Two tubes under the front of an embroidery machine's table end in the open, 80 mm behind the table's edge, where operators' hands and knees come. Close those ends.

The tube is rectangular steel, 100 × 40 mm outside with a 5 mm wall. Its outer corners have a radius of 10 mm and its inner ones 5 mm. The end is sawn square. The closure is welded on before the whole stand is painted, and it must not stand out beyond the tube's sides. It carries nothing but an occasional knock. Indoor use; 120 a year.

A flat plate on the sawn end is enough, laser-cut from 3 mm S235 so that it welds and paints like the tube.

Its size follows from the weld. At 96 × 36 mm it stays 2 mm inside the tube's outline all round. That step takes a small fillet weld, which then doesn't bulge past the sides. The opening is 90 × 30 mm, so the plate still overlaps the wall by 3 mm on every side and can't fall in while it is tacked.

The corners have a radius of 8 mm, which keeps the same 2 mm step round the tube's 10 mm corners. There are no holes.

Laser cutting leaves the plate's edges square and sharp. The weld covers only 2 mm of the 3 mm thickness, so the front edge stays bare where hands and knees come. That edge is therefore broken by 0.4 mm all round, which still leaves 0.6 mm between the chamfer and the weld. It is done with a file, before the plate is welded on.

CAD program (CadQuery, mm):

```python
"""Strut rail cap."""

import cadquery as cq

BEARER = 40
EDGE_BREAK = 0.4  # filed after laser cutting, before the plate is welded on


def tube_cap(w, h):
    return (
        cq.Workplane("XY")
        .rect(w - 4, h - 4)
        .extrude(3)
        .edges("|Z")
        .fillet(8)
        .faces(">Z")
        .edges()
        .chamfer(EDGE_BREAK)  # the front edge, which the weld leaves bare
    )


result = tube_cap(100, BEARER)
```
